This piece is the upper half of a 48 g toy quadcopter's body. Datum: centre of the aircraft at floor level, x forward.

- Four motors, 7 mm across and 20 long, stand at x ±33.5, y ±32.5, from z 6 to 26, shafts up. Hold them against 2.5 mN m and 30 N upward. Propeller hubs start at z 27.6.
- The lower shell meets you at z 16.5. Its 1.4 mm screws come up at (0, ±13.2), and 15 mm inboard and 11 mm outboard of each motor on its 45° line.
- The battery slides along x below you: keep 20.6 mm of width free up to z 17.6.
- A circuit board lies at z 21.5, screwed at (0, ±7.9) and (−10, 0).
- Each guard has a 3 mm hole 30.4 mm outboard of its motor, top face at z 18.2. Steady it there.
- The canopy hooks under you at x ±14.2, z 18.6.
- Motor leads run inside, and so do those of a 3 mm LED that lies along each arm at z 16.5, its 3.8 mm rim 21.5 to 22.5 mm inboard of the motor.
- A leaf spring, 5 mm wide and 1.2 thick, is clamped under the board at (−10, 0). It reaches forward to x 6.5 and down through your roof to press on the battery.
- Two 1.3 mm power leads leave to the rear under the board, at y ±3.7.
- Propeller A goes on the front left and rear right motors, B on the others. Mark the places with one bar and two.

Expect 1 m drops. 100,000 a year.

The frame must grip motors, roof the battery and steady the guards, which suits one ABS moulding with 1 mm walls. Four hollow ridged arms leave a round centre 30.4 mm across and carry the leads, which slotted ribs keep in line.

Each motor passes through a 2 mm high ring. Four flats 6.94 mm apart squeeze the 7 mm can by 0.06 mm, under 1% strain, and stop it turning. Prongs hook 1 mm over the can's top against upward pull. They end at z 27, which leaves 0.6 mm under the propeller hub. The mould forms bore and hooks with one pin from below.

A tub in the middle has its floor from z 17.6 to 18.6, so the board's screws and joints stay off the battery. A lug at each end of the tub takes the canopy's hooks.

Beyond each motor the arm runs on as a brace. Its 2.8 mm stud drops through the guard's hole with 0.1 mm of play all round. Four pockets underneath thin the brace.

The model, in build123d:

```python
"""Upper frame."""

import functools
import math
from build123d import *

POD_X, POD_Y = 33.5, 32.5  # rotor axes from the centre
ARM_ANGLE = 45
SEAM = 16.5  # where the two frames meet
WALL, LOW_WALL = 1.0, 1.2  # of the upper frame and the guards, and of what lies under the seam
DRAFT = 1.0
LEAN = math.tan(math.radians(DRAFT))
PLAY = 0.1  # on each side of a moulded fit
SCREW_D = 1.4
PILOT_D = 1.1
BOSS_D = 2.9
SPIGOT_D = 2.8
SHORT_SCREW_L, SCREW_L = 3.5, 4
MOTOR_D = 7.0
MOTOR_L = 20.0
MOTOR_Z = 6.0
MOTOR_GRIP = 0.06  # across four flats in the collar's closed ring, which grip the can; the prongs are not bent
MOTOR_TOP = MOTOR_Z + MOTOR_L
COLLAR_TOP = 22.0
COLLAR = [(6.4, SEAM), (6.15, 20.4), (5.7, 20.6), (5.55, 21.6), (5.1, COLLAR_TOP)]  # radius, height
RING_Z = 20.0  # underside of that ring
COLLAR_ROOM = [(5.4, SEAM - 1), (5.15, RING_Z - 0.4), (4.6, RING_Z)]
PRONG_W, PRONG_SLOT, PRONG_R, PRONG_TOP, HOOK_R = 3.3, 0.9, 4.7, 27.0, 2.5
ARM_TOP = [(-35, 6.0, 21.3), (-5, 3.5, 20.6)]
ARM_PADS, PAD_H = [(-22, -16), (-15.6, -11.5)], 0.25  # they run from the ridge down one flank to the seam
ARM_SCREW_U, ARM_SEAT = -15.0, 15.5
STUB_END = 15.5
STUB_TOP = [(4.5, 3.4, 20.9), (STUB_END, 3.1, 20.8)]
STUB_SCREW_U, STUB_SEAT = 11.0, 14.5
LAMP_U, LAMP_D, LAMP_RIM_D, LAMP_RIM_H = -22.5, 3.0, 3.8, 1.0  # 3 mm LED
CRADLE_L, CRADLE_W = 3.3, 4.7
PINCH_W = 1.1  # of the slots that keep two thin leads side by side, or one power lead
KEEPER_U, KEEPER_Z = -8.5, (16.9, 18.3)  # a slotted rib holds the motor's two leads side by side
PORT_U, PORT_Z = -33.0, 19.6  # the slot by which an arm's leads enter the tub, above the cell's way
MARK_U = 7.5
MARK_PITCH = 1.1
MARK_W = 0.5
MARK_L = 2.0
MARK_H = 0.15
DISC_R, DECK_Z = 15.2, 21.2
DISC_SCREW_Y, DISC_SEAT, SPIGOT_Z = 13.2, 14.7, 15.6
TUB = [(12.4, 7.0), (9.1, 10.3)]  # front left corner of the tub under the canopy, whose floor roofs the cell's bay
TUB_END = TUB[0][0] + LOW_WALL
BOARD_Z, BOARD_T = 21.5, 0.8  # the flight board lies over the tub
BOARD_SCREW_X = -10.0
BOARD_SCREW_Y = 7.9
SUPPLY_PADS = [(-9.9, 3.7), (-9.9, -3.7)]  # plus, minus
NOTCH_HALF_W = 5.5  # the rim's notches, for the hooks and the leads
CATCH_X, CATCH_Z, CATCH_W = 14.2, 18.6, 5.0  # a lug on each end of the tub, under which the canopy's hooks catch
CELL_H = 7.0
CELL_SWELL = 0.7
FLOOR_Z = 8.1
BAY_Z = FLOOR_Z + LOW_WALL
BAY_HALF_W, BAY_FRONT, BAY_REAR = 10.2, 17.2, -21.5
BAY_NOSE = BAY_FRONT + LOW_WALL
TONGUE_RIB_H = 0.5
CELL_ROOF = BAY_Z + TONGUE_RIB_H + CELL_H + CELL_SWELL + PLAY  # a swollen cell still rides over the ribs in the lower shell
TUB_Z = CELL_ROOF + WALL
SPRING_W = 5.0
SPRING_T = 1.2
SPRING_END = 6.5
ROOF_WINDOW = (-4.0, SPRING_END + 0.7, SPRING_W / 2 + 0.5)  # rear, front, half width
STUD_U, STUD_D, STUD_Z, SHELF_Z = 30.4, 2.8, 11.6, 17.2
SHELF = (28.0, 32.8)
BRACE = [(STUB_END - 0.5, 2.95, 20.65, 14.5), (SHELF[0] - 0.3, 1.95, 20.5, 16.0)]  # u, half width, top, bottom
BRACE_NICK_L, BRACE_NICK_Z = 1.4, 20.25
BRACE_POCKETS, BRACE_POCKET_W = (17.7, 20.4, 23.1, 25.8), 1.7
LEAD_D = 1.3
ARM_AT = Location((POD_X, POD_Y, 0), ARM_ANGLE)  # the front left arm
CORNERS = [(1, 1), (1, -1), (-1, -1), (-1, 1)]  # front left, front right, rear right, rear left
ARMS_AT = [Location((a * POD_X, b * POD_Y, 0), math.degrees(math.atan2(b, a))) for a, b in CORNERS]


def outline(plane, *runs):
    """A closed sketch on a plane. A run is a corner, or a list of points: three make an arc, more a spline."""
    edges, ends = [], []
    for run in runs:
        points = [plane.from_local_coords(p) for p in (run if isinstance(run, list) else [run])]
        if len(points) == 3:
            edges.append(Edge.make_three_point_arc(*points))
        elif len(points) > 3:
            edges.append(Edge.make_spline(points))
        ends.append((points[0], points[-1], edges.pop() if len(points) > 2 else None))
    for (_, last, curve), (first, _, _) in zip(ends, ends[1:] + ends[:1]):
        edges += [curve] * (curve is not None) + ([Edge.make_line(last, first)] if (last - first).length > 1e-6 else [])
    return Face(Wire(edges))


def level(z):
    return Plane.XY.offset(z)


def station(x):
    return Plane.YZ.offset(x)


def turned(profile, x=0, y=0):
    """The half section of a round body about the upright through x, y."""
    return outline(Plane.XZ, (0, profile[0][1]), *profile, (0, profile[-1][1])).moved(Location((x, y, 0)))


def round_body(profile, x=0, y=0, mode=Mode.ADD):
    revolve(turned(profile, x, y), Axis((x, y, 0), (0, 0, 1)), mode=mode)


def rectangle(z, x0, x1, y0, y1, grow=0.0):
    return outline(level(z), (x0 - grow, y0 - grow), (x1 + grow, y0 - grow), (x1 + grow, y1 + grow), (x0 - grow, y1 + grow))


def block(x0, x1, y0, y1, z0, z1, mode=Mode.ADD):
    """A drafted block, of these sizes at z0 and narrower toward z1."""
    face = rectangle(z0, x0, x1, y0, y1)
    if abs(z1 - z0) <= 2.5:  # low walls go without draft
        extrude(face, abs(z1 - z0), dir=(0, 0, math.copysign(1, z1 - z0)), mode=mode)
    else:
        loft([face, rectangle(z1, x0, x1, y0, y1, -LEAN * abs(z1 - z0))], ruled=True, mode=mode)


def pin(x, y, d, z0, z1, mode=Mode.ADD):
    """A drafted pin or boss, d across at its free end z0 and wider toward z1."""
    round_body([(d / 2, z0), (d / 2 + LEAN * abs(z1 - z0) * 0.6, z1)], x, y, mode)


def pilot(x, y, z0, z1):
    """A tapping screw's hole, with a lead-in at its mouth z0."""
    way = math.copysign(1, z1 - z0)
    round_body([(SCREW_D / 2 + 0.05, z0), (PILOT_D / 2, z0 + way * 0.3), (PILOT_D / 2, z1)], x, y, Mode.SUBTRACT)


def between(rows, at, column):
    """A size between two rows of a table."""
    a, b = next(((a, b) for a, b in zip(rows, rows[1:]) if at <= b[0]), rows[-2:])
    return a[column] + (b[column] - a[column]) * (at - a[0]) / (b[0] - a[0])


def four(quarter):
    """The front left quarter of a frame, and its mirror images."""
    with BuildPart() as whole:
        add(quarter)
        mirror(about=Plane.XZ)
        mirror(about=Plane.YZ)
    return whole.part


def on_arm(u):
    """Where the front left arm's middle line is at u."""
    return tuple((ARM_AT * Pos(u, 0)).position)[:2]


def ridge_section(u, half, top, wall=0.0):
    low, half, top = SEAM - bool(wall), half - wall, top - 1.3 * wall
    land, crest = SEAM + 0.6 - 0.4 * wall, 0.6 - 0.3 * wall
    return outline(station(u), (half + 0.03, low), (half, land), [(crest, top - crest / 2), (0, top), (-crest, top - crest / 2)], (-half, land), (-half - 0.03, low))


def arch_section(u, half, top, wall=0.0):
    low, half, top = SEAM - bool(wall), half - wall, top - wall
    spring = top - 0.85 * half
    return outline(station(u), (half + 0.02 * bool(wall), low), [(half - 0.12, spring), (0, top), (0.12 - half, spring)], (-half - 0.02 * bool(wall), low))


def pad_section(u):
    half, top = between(ARM_TOP, u, 1), between(ARM_TOP, u, 2)
    y, z, flank = -0.8, top - 0.5, -half - 0.8 * PAD_H
    return outline(station(u), (y, z - 0.4), (y, z + PAD_H), (flank, SEAM + 0.75), (flank - 0.02, SEAM), (0.4 - half, SEAM), (0.4 - half, SEAM + 0.5))


def dome_section(wall=0.0):
    r = DISC_R - wall
    low = [(r + 0.03, SEAM - 1)] if wall else []
    shoulder = [(r - 0.03, SEAM + 0.9 - 0.1 * wall), (r - 0.8 + 0.25 * wall, 19.2 - 0.65 * wall), (12.4 - 0.3 * wall, 20.3 - wall)]
    return outline(Plane.XZ, (0, SEAM - bool(wall)), *low, (r, SEAM), shoulder, (11.3 - 0.4 * wall, DECK_Z - wall), (0, DECK_Z - wall))


@functools.cache
def upper_arm(wall=0.0):
    """One arm of the upper frame with its collar and stub; with a wall, the room inside."""
    with BuildPart() as arm:
        (u0, *root), tip = ARM_TOP
        loft([ridge_section(u0 + wall, *root, wall), ridge_section(*tip, wall)], ruled=True)
        start, (u1, *end) = STUB_TOP
        loft([arch_section(*start, wall), arch_section(u1 + 0.1 - wall, *end, wall)], ruled=True)
        split(bisect_by=Plane((u1 - wall, 0, SEAM), z_dir=(1, 0, LEAN)), keep=Keep.BOTTOM)
        round_body([(r + WALL - wall, z + WALL - wall) for r, z in COLLAR_ROOM] if wall else COLLAR)
    return arm.part


@functools.cache
def upper_skin():
    """The front left quarter of the upper frame as a solid body."""
    with BuildPart() as skin:
        revolve(dome_section(), Axis.Z, 90)
        add(upper_arm().moved(ARM_AT))
    return skin.part


def lamp_seat():
    """The LED's half section along the arm, with play."""
    body, rim = LAMP_D / 2 + PLAY, LAMP_RIM_D / 2 + PLAY
    u0, u1 = LAMP_U - PLAY, LAMP_U + LAMP_RIM_H + PLAY
    return outline(level(SEAM), (u0 - 2, 0), (u0 - 2, body), (u0, body), (u0, rim), (u1, rim), (u1, body), (u1 + 2, body), (u1 + 2, 0))


@functools.cache
def upper_arm_room():
    """The hollow of an upper arm, less the bosses, the ribs and the lamp's cradle that stand in it."""
    with BuildPart() as room:
        add(upper_arm(WALL))
        for u in (ARM_SCREW_U, STUB_SCREW_U):
            pin(u, 0, BOSS_D, SEAM, DECK_Z, Mode.SUBTRACT)
        block(STUB_SCREW_U, STUB_END, -0.5, 0.5, DECK_Z, SEAM - 1, Mode.SUBTRACT)
        middle = LAMP_U + LAMP_RIM_H / 2
        with BuildPart(mode=Mode.SUBTRACT):
            block(middle - CRADLE_L / 2, middle + CRADLE_L / 2, -CRADLE_W / 2, CRADLE_W / 2, DECK_Z, SEAM + 1)
            revolve(lamp_seat(), Axis((0, 0, SEAM), (1, 0, 0)), mode=Mode.SUBTRACT)
        with BuildPart(mode=Mode.SUBTRACT):
            block(KEEPER_U - WALL / 2, KEEPER_U + WALL / 2, -4, 4, DECK_Z, KEEPER_Z[0])
            extrude(pinch(KEEPER_U, 0, *KEEPER_Z), WALL, both=True, mode=Mode.SUBTRACT)
    return room.part


def pinch(x, y, mouth, end):
    """A slot for leads, with a lead-in at its mouth."""
    half, lead_in = PINCH_W / 2, math.copysign(0.3, end - mouth)
    edge = [(y + half, end), (y + half, mouth + lead_in), (y + half + 0.25, mouth)]
    return outline(station(x), *edge, *[(2 * y - a, z) for a, z in reversed(edge)])


def brace_section(u, half, top, bottom):
    spring = top - 0.85 * half
    taper = 0.25 * (SEAM - bottom)
    return outline(station(u), (half, SEAM), [(half - 0.12, spring), (0, top), (0.12 - half, spring)], (-half, SEAM), (taper - half, bottom), (half - taper, bottom))


def brace():
    """Its root grows out of the stub with a nick across the top, and its stud drops through the guard's shelf."""
    u, half, top, bottom = BRACE[-1]
    seat = SHELF_Z + WALL
    with BuildPart() as beam:
        loft([brace_section(*row) for row in BRACE], ruled=True)
        block(STUB_END - 1, STUB_END + PLAY, -4, 4, SEAM, SEAM - 2.5, Mode.SUBTRACT)
        nick = [(STUB_END - 1, BRACE_NICK_Z), (STUB_END + BRACE_NICK_L - 0.5, BRACE_NICK_Z), (STUB_END + BRACE_NICK_L + 0.5, DECK_Z), (STUB_END - 1, DECK_Z)]
        extrude(outline(Plane.XZ, *nick), 4, both=True, mode=Mode.SUBTRACT)
        with BuildPart():
            extrude(brace_section(u, half, top, bottom), STUD_U + 0.6 - u, dir=(1, 0, 0))
            block(u - 1, STUD_U + 2, -5, 5, 10, seat, Mode.SUBTRACT)
            for side in (1, -1):  # its corners are cut back, and one takes the mould's gate
                split(bisect_by=Plane((STUD_U + 0.6, side * (half - 0.5), 0), z_dir=(1, side, 0)), keep=Keep.BOTTOM)
        r = STUD_D / 2
        round_body([(r - 0.4, STUD_Z), (r - 0.08, STUD_Z + 0.3), (r, seat), (r - 0.02, seat + 0.6), (r - 0.7, top - 0.7)], STUD_U, 0)
        for x in BRACE_POCKETS:
            a = BRACE_POCKET_W / 2
            block(x - a, x + a, -a, a, 14, top - 1.2, Mode.SUBTRACT)
    return beam.part


def prongs():
    """Four forked prongs that hook over the motor's can."""
    with BuildPart() as one:
        side = [(2.8, COLLAR_TOP - 0.5), (PRONG_R, COLLAR_TOP - 0.5), (PRONG_R - 0.15, MOTOR_TOP), (PRONG_R - 0.7, PRONG_TOP), (HOOK_R, PRONG_TOP), (HOOK_R, MOTOR_TOP), (2.8, MOTOR_TOP)]
        extrude(outline(Plane.XZ, *side), PRONG_W, both=True)
        block(0, 2 * PRONG_R, -PRONG_W / 2, PRONG_W / 2, COLLAR_TOP - 1, PRONG_TOP + 1, Mode.INTERSECT)
        block(MOTOR_D / 2 - 0.3, 2 * PRONG_R, -PRONG_SLOT / 2 - 0.05, PRONG_SLOT / 2 + 0.05, MOTOR_TOP, COLLAR_TOP + 0.8, Mode.SUBTRACT)
        block(HOOK_R + 0.9, 2 * PRONG_R, -PRONG_SLOT / 2 - 0.05, PRONG_SLOT / 2 + 0.05, MOTOR_TOP, PRONG_TOP + 1, Mode.SUBTRACT)
    return [one.part.rotate(Axis.Z, 90 * k) for k in range(4)]


@functools.cache
def motor_seat():
    """A drafted bore with a lead-in, on up to the hooks, and its flats between the prongs."""
    r, tight = MOTOR_D / 2, (MOTOR_D - MOTOR_GRIP) / 2
    flat = outline(Plane.XZ, (r + 0.5, RING_Z - 0.1), (tight, RING_Z + 0.5), (tight, MOTOR_TOP), (r + 0.5, MOTOR_TOP))
    with BuildPart() as seat:
        round_body([(r + 0.45, RING_Z - 0.1), (r + PLAY, RING_Z + 0.3), (r + 0.04, MOTOR_TOP)])
        for k in range(4):
            extrude(flat.rotate(Axis.Z, 45 + 90 * k), 1, both=True, mode=Mode.SUBTRACT)
    return seat.part


def tub_plan(z, grow=0.0):
    """The front left quarter of the tub's inside, or so much further out."""
    (x0, y0), (x1, y1) = TUB
    corner = grow * math.tan(math.radians(ARM_ANGLE / 2))
    return outline(level(z), (-1, -1), (x0 + grow, -1), (x0 + grow, y0 + corner), (x1 + corner, y1 + grow), (-1, y1 + grow))


def port():
    """The slot in the tub's corner, and the hole in its floor through which the leads' ends go up."""
    with BuildPart() as way:
        extrude(pinch(PORT_U - 0.2, 0, CELL_ROOF, PORT_Z), WALL + 0.4, dir=(1, 0, 0))
        block(PORT_U - 1.7, PORT_U, -1.1, 1.1, CELL_ROOF, TUB_Z)
    return way.part


@functools.cache
def upper_quarter():
    with BuildPart() as fittings:
        add(prongs())
        for u0, u1 in ARM_PADS:
            loft([pad_section(u0), pad_section(u1)], ruled=True)
        add(brace())
    with BuildPart() as quarter:
        add(upper_skin())
        add(fittings.part.moved(ARM_AT))
        with BuildPart(mode=Mode.SUBTRACT):
            revolve(dome_section(WALL), Axis.Z, 90)
            add(upper_arm_room().moved(ARM_AT))
            loft([tub_plan(CELL_ROOF, WALL), tub_plan(BOARD_Z, WALL + LEAN * (BOARD_Z - CELL_ROOF))], ruled=True, mode=Mode.SUBTRACT)
            block(-1, 0.9, TUB[1][1], DISC_R, DECK_Z, CELL_ROOF, Mode.SUBTRACT)
        add(motor_seat().moved(ARM_AT), mode=Mode.SUBTRACT)
        # The tub, with a lug and a ledge for the flight board at its end
        extrude(rectangle(CELL_ROOF, TUB[0][0], TUB_END, 0, NOTCH_HALF_W), BOARD_Z - CELL_ROOF, dir=(0, 0, 1))
        notch = [(TUB_END, SEAM), (TUB_END, CATCH_Z), (TUB_END - LEAN * (BOARD_Z - CATCH_Z), BOARD_Z), (DISC_R + 1, BOARD_Z), (DISC_R + 1, SEAM)]
        extrude(outline(Plane.XZ, *notch), NOTCH_HALF_W, both=True, mode=Mode.SUBTRACT)
        loft([tub_plan(TUB_Z), tub_plan(BOARD_Z, LEAN * (BOARD_Z - TUB_Z))], ruled=True, mode=Mode.SUBTRACT)
        extrude(outline(Plane.XZ, (TUB_END, CATCH_Z), (CATCH_X, CATCH_Z), (CATCH_X, CATCH_Z + 0.5), (TUB_END - PLAY, CATCH_Z + 2.2)), CATCH_W / 2, dir=(0, 1, 0))
        add(port().moved(ARM_AT), mode=Mode.SUBTRACT)
        with BuildPart(mode=Mode.ADD):
            # Spigots locate the lower frame, and a boss carries the flight board
            pin(0, DISC_SCREW_Y, SPIGOT_D, SPIGOT_Z, SEAM + 2.4)
            pin(*on_arm(STUB_SCREW_U), SPIGOT_D, SPIGOT_Z, SEAM + 0.5)
            pin(0, BOARD_SCREW_Y, BOSS_D, BOARD_Z, TUB_Z - 0.2)
            block(-0.6, 0.6, BOARD_SCREW_Y, TUB[1][1] + WALL / 2, TUB_Z - 0.2, TUB_Z + 2.2)
            split(bisect_by=Plane.YZ, keep=Keep.TOP)
        pilot(*on_arm(ARM_SCREW_U), SEAM, ARM_SEAT + SCREW_L + 0.5)
        pilot(*on_arm(STUB_SCREW_U), SPIGOT_Z, STUB_SEAT + SCREW_L + 0.5)
        pilot(0, DISC_SCREW_Y, SPIGOT_Z, DISC_SEAT + SCREW_L + 0.5)
        pilot(0, BOARD_SCREW_Y, BOARD_Z, BOARD_Z + BOARD_T - SHORT_SCREW_L - 0.5)
    return quarter.part


def pod_marks(count):
    """Bars across a stub's crown."""
    with BuildPart() as bars:
        for k in range(count):
            u = MARK_U + k * MARK_PITCH
            top = between(STUB_TOP, u, 2)
            block(u - MARK_W / 2, u + MARK_W / 2, -MARK_L / 2, MARK_L / 2, top - WALL / 2, top + MARK_H)
    return bars.part


@functools.cache
def make_upper_frame():
    with BuildPart() as frame:
        add(four(upper_quarter()))
        # The cell's way, the window for its spring, and the spring's seat round the rear boss
        block(BAY_REAR, BAY_NOSE + 2, -BAY_HALF_W - PLAY, BAY_HALF_W + PLAY, SEAM, CELL_ROOF, Mode.SUBTRACT)
        rear, front, half = ROOF_WINDOW
        block(rear, front, -half, half, CELL_ROOF, TUB_Z, Mode.SUBTRACT)
        block(WALL / 2 - TUB_END, BOARD_SCREW_X + 0.5, -SPRING_W / 2, SPRING_W / 2, TUB_Z - 0.2, BOARD_Z - SPRING_T)
        round_body([(BOSS_D / 2 + 0.04, TUB_Z - 0.2), (BOSS_D / 2, BOARD_Z - SPRING_T), (BOSS_D / 2, BOARD_Z)], BOARD_SCREW_X)
        pilot(BOARD_SCREW_X, 0, BOARD_Z, BOARD_Z + BOARD_T - SHORT_SCREW_L - 0.5)
        # Two slots pinch the power leads, and the flight board shuts them
        for _, y in SUPPLY_PADS:
            extrude(pinch(WALL / 2 - TUB_END, y, BOARD_Z, BOARD_Z - LEAD_D - PLAY), WALL, both=True, mode=Mode.SUBTRACT)
        add([pod_marks(1 + k % 2).moved(place) for k, place in enumerate(ARMS_AT)])
    return frame.part


result = make_upper_frame()
```
